When a 200 A under-oil switch opens, the arc must burn on a piece made for it and not on the copper contact. Your part fills a notch in the corner of a 6 mm thick copper tongue, the corner that the moving blades leave last and reach first. The notch is 13 mm along the tongue's edge and 5 mm deep, closed on two sides and open on the other two. Your part is held only by the closed sides and must lie flush with both faces of the tongue.

A pair of blades slides on over the open long side, one on each face. Off the contact they stand 5.6 mm apart, so they have to be spread to 6 mm; each finger presses with about 28 N. The parts are at 7,620 V, where sharp edges are unwelcome. Plan for 4,000 a year.

Arcing would melt and pit plain copper at the point where the blades part. Tungsten-copper resists that: the tungsten stays solid in the arc, and the copper carries current and takes the braze. Tungsten can't sensibly be cast, so powder is pressed to shape and sintered, which also suits 4,000 small, equal blocks.

The block is 13 × 5 × 6 mm and fills the notch, with its two inner sides flat for the braze.

Both faces are bevelled along the open sides, 1 mm deep at 30°. The outer edge is thus 6 − 2 = 4 mm thick, and enters the blades' 5.6 mm opening with 0.8 mm to spare on each side. The blades then climb the slope instead of butting against a 6 mm edge.

The free corner is rounded to 3.5 mm, since a sharp one would concentrate the electric field and burn away first.

The model, in CadQuery:

```python
"""Contact tip."""

import cadquery as cq

CONTACT_T = 6
CONTACT_BEVEL = 1
CONTACT_RAMP = 30
CONTACT_TONGUE, TONGUE_W, CONTACT_TIP_L, CONTACT_TIP_W = 29, 22, 13, 5


def tipped_contact():
    """Bevelled all round: the blades ride up on the tongue, and no live edge is sharp."""
    outline = cq.Sketch().rect(CONTACT_TONGUE, TONGUE_W + CONTACT_TIP_W).vertices().fillet(3.5)
    middle = (-CONTACT_TONGUE / 2, CONTACT_TIP_W / 2, CONTACT_T / 2)
    return (
        cq.Workplane("XY", origin=middle)
        .placeSketch(outline)
        .extrude(CONTACT_T / 2 - CONTACT_BEVEL)
        .faces(">Z")
        .workplane()
        .placeSketch(outline)
        .extrude(CONTACT_BEVEL, taper=90 - CONTACT_RAMP)
        .mirror("XY", (0, 0, CONTACT_T / 2), union=True)
    )


contact = tipped_contact()

piece = contact.intersect(
    cq.Workplane("XY", origin=(-CONTACT_TONGUE, TONGUE_W / 2, 0))
    .box(CONTACT_TIP_L, CONTACT_TIP_W, CONTACT_T, centered=False)
)

result = piece
```
